Where a drone's folding arm meets its body, the leads run through a corrugated conduit, 12 mm outside, with grooves at least 0.5 mm deep and 1 mm wide. The conduit passes a 32 mm bore in a 7 mm metal wall, with its axis 8.5 mm above the bore's centre. Design the part that holds it there. As the arm folds, the conduit bends and slides in the arm, and none of that pull may reach the plugs behind the wall. The part goes in from behind, once the conduit is in place. It may not stand out at the front, where the arm's end bears on the wall. It lives under a cover, and we need 240 a year.

The holder has to grip a conduit that is already there, so it is open at the top. A 10 mm slot snaps over the 12 mm conduit. The conduit's thin, corrugated wall gives the 2 mm, for the flange keeps the slot's edges stiff. At the back the bore narrows to 11 mm over a length of 1 mm, and this rib sits in one groove and stops the conduit from sliding.

I print it in PA12. The off-centre bore, slot and rib then come in one piece without a tool.

A 31.8 mm cup enters the wall's bore and is glued there. It is 6 mm long, so it stays 1 mm behind the front of the wall. A 35.8 mm flange, 1.5 mm thick, rests on the back and sets the depth. The cup is hollow, with 1.5 mm walls, except for the sleeve round the conduit.

The model, in CadQuery:

```python
"""Conduit holder. About the back of the bracket's wall. Its slot snaps over the conduit and a rib sits in a corrugation, so that folding pulls on no plug."""

import cadquery as cq

LEAD = 0.5  # lead-in chamfers
BRACKET_WALL = 7
BRACKET_BORE = 32
CONDUIT_D = 12
CONDUIT_W = 8.5
HOLDER_WALL = 1.5
HOLDER_SLOT = 10


def revolved(*points, y=0):
    """A turned body about the upright axis at y, from (diameter, z) points."""
    return (
        cq.Workplane("XZ", origin=(0, y, 0))
        .polyline([(d / 2, z) for d, z in points])
        .close()
        .revolve(360, (0, 0), (0, 1))
    )


cup, length = BRACKET_BORE - 0.2, BRACKET_WALL - 1
holder = revolved(
    (0, -HOLDER_WALL),
    (cup + 4, -HOLDER_WALL),
    (cup + 4, 0),
    (cup, 0),
    (cup, length - LEAD),
    (cup - 2 * LEAD, length),
    (cup - 2 * HOLDER_WALL, length),
    (cup - 2 * HOLDER_WALL, 0),
    (0, 0),
)
clip = (
    cq.Workplane("XY", origin=(0, CONDUIT_W - 0.5, 0))
    .circle(CONDUIT_D / 2 + HOLDER_WALL)
    .extrude(length)
)
conduit = revolved(
    (0, -HOLDER_WALL),
    (CONDUIT_D - 1, -HOLDER_WALL),
    (CONDUIT_D - 1, -0.5),
    (CONDUIT_D, -0.5),
    (CONDUIT_D, length - LEAD),
    (CONDUIT_D + 2 * LEAD, length),
    (0, length),
    y=CONDUIT_W,
)
slot = cq.Workplane("XY", origin=(0, CONDUIT_W, -HOLDER_WALL)).box(
    HOLDER_SLOT, cup - CONDUIT_W, length + HOLDER_WALL, centered=(True, False, False)
)

result = holder.union(clip).cut(conduit).cut(slot)
```
